Lower bearing for the sliding spindle of a long-stroke dial gauge, at the mouth of its clamping stem.

- Spindle: hardened, ground stainless steel, 4.985 mm h6. A rack is cut in one side of it, and at rest ends 2 mm above the stem's mouth. The spindle slides 102 mm up from there and must not have more than about 0.03 mm of play, as side play shows on the dial.
- Stem: hardened steel, 8 mm h6 outside, where holders clamp it, with a 5.5 mm passage. Its end can be counterbored to suit the bush, up to 12 mm deep, leaving at least 0.7 mm of wall.
- A second bearing of 5 mm bore sits on the same axis, 115 mm higher.
- Parts dragged under the contact load this bearing with 4 N sideways.
- Dust and oil mist; only a film of oil.
- Nothing may stand out of the stem.
- 3,000 a year.

Against a hardened spindle with little oil, phosphor bronze is a safe partner. The bush is turned and reamed from bar in one chucking, so bore and outside are concentric.

It is 8 mm long. The 4 N side load then spreads over 5 × 8 mm, only 0.1 MPa. In the first 6 mm of stroke the rack still lies in the bush; even if the 2 mm of full round below it took the whole load, that would be 0.4 MPa, so wear is slight. The 6.5 mm seat splits the space in the stem evenly: 0.75 mm of bronze and 0.75 mm of steel.

The outside is 6.53 mm, 0.03 mm tight, and a 0.3 mm chamfer on the inner end leads it in. Pressing closes a thin bush a little. The 5 mm bore is therefore the finished size in place, lapped in line with the upper bearing. It leaves 0.015 mm of play at the nominal sizes. The bush has no flange and ends flush with the stem.

The press fit also swells the stem's thin wall. If the stem were ground to size first, its outside would grow by about 0.012 mm over the bush, which would take it out of h6, and it might stick in a holder's 8 mm hole. The stem's designer is therefore asked to leave 0.1 mm on the outside diameter, and to have it ground to 8 mm h6 after the bush is pressed in.

CAD program (CadQuery, mm):

```python
"""Stem bush."""

import cadquery as cq

FIRM = 0.03
EDGE = 0.3
BORE = 5
BUSH_D = 6.5
BUSH_L = 8

# the bore is drawn as it is once pressed in
result = (
    cq.Workplane("XY")
    .circle((BUSH_D + FIRM) / 2)
    .extrude(BUSH_L)
    .faces(">Z")
    .edges()
    .chamfer(EDGE)
    .faces(">Z")
    .workplane()
    .hole(BORE)
)
```
